A linear axis has a 10 mm slot along the top of its 490 mm aluminium body, and this part keeps dirt out of it. It lies in a seat 16.8 mm wide and 0.4 mm deep, where magnets 7 mm either side of the middle hold it down, and it is clamped as far as 4.1 mm from each end of the body. The moving carriage lifts it 4.3 mm through a channel 16.7 mm wide, over guides that bend it to 80 mm radius at the crest and 48 mm at the feet, with a bridge 3.4 mm above the seat passing beneath. Over the axis's life that wave passes about 10 million times, at 0 to 50 °C. 4,000 are needed a year.

The part must bend 10 million times, stay flat when free and cling to magnets. Hard-rolled 301 stainless does all three, since cold rolling makes it both springy and magnetic.

Thickness sets the bending stress. At 0.1 mm and 48 mm radius it is 190,000 × 0.1 / (2 × 48) = 200 MPa; 0.2 mm would double that on every pass. In the heat the growing body adds some tension. The strip is 16 mm wide, which covers the slot by 3 mm a side and leaves 0.7 mm of play in the carriage's channel. Lifted by 4.3 mm, it clears the bridge by 0.9 mm, and by less when hot.

In place it spans 489 mm, 0.5 mm short of each end of the body. The wave uses up about 0.7 mm more, so the flat blank is that much longer. It is bought slit to width with rounded edges, which leaves no burr to start a crack, and is only sheared to length.

The part in build123d (millimetres):

```python
"""Cover strip. Origin under the carriage's middle, 11.6 below the seat and here 47.5 from the body's end at -x. It is a flat band, which the carriage lifts as it passes."""

import math
from build123d import *

STROKE = 400
PROFILE_L = STROKE + 90
SEAT_Z = 11.6
HOME_X = 47.5
STRIP_W, STRIP_L = 16, PROFILE_L - 1
STRIP_T, STRIP_RISE, CREST_R, STRIP_R = 0.1, 4.3, 80, 48  # one long wave: its crest spans the bridge on the deflectors, its feet bend tighter
STRIP_TURN = math.degrees(math.acos(1 - STRIP_RISE / (CREST_R + STRIP_R + STRIP_T)))


def strip_side(lift):
    """The strip's underside (lift 0) or top, from the carriage's middle to where it lies on the profile again."""
    crest = (0, SEAT_Z + STRIP_RISE + lift)
    with BuildLine() as side:
        over = JernArc(crest, (1, 0), CREST_R + lift, -STRIP_TURN)
        JernArc(over @ 1, over % 1, STRIP_R + STRIP_T - lift, STRIP_TURN)
    return side.line


start = (PROFILE_L - STRIP_L) / 2 - HOME_X
with BuildPart() as strip:
    with BuildSketch(Plane.XZ):
        with BuildLine():
            for lift in (0, STRIP_T):
                wave = strip_side(lift)
                add(wave)
                mirror(wave, Plane.YZ)
                foot = wave.bounding_box().max.X
                Line((start, SEAT_Z + lift), (-foot, SEAT_Z + lift))
                Line((foot, SEAT_Z + lift), (start + STRIP_L, SEAT_Z + lift))
            for x in (start, start + STRIP_L):
                Line((x, SEAT_Z), (x, SEAT_Z + STRIP_T))
        make_face()
    extrude(amount=STRIP_W / 2, both=True)

result = strip.part
```
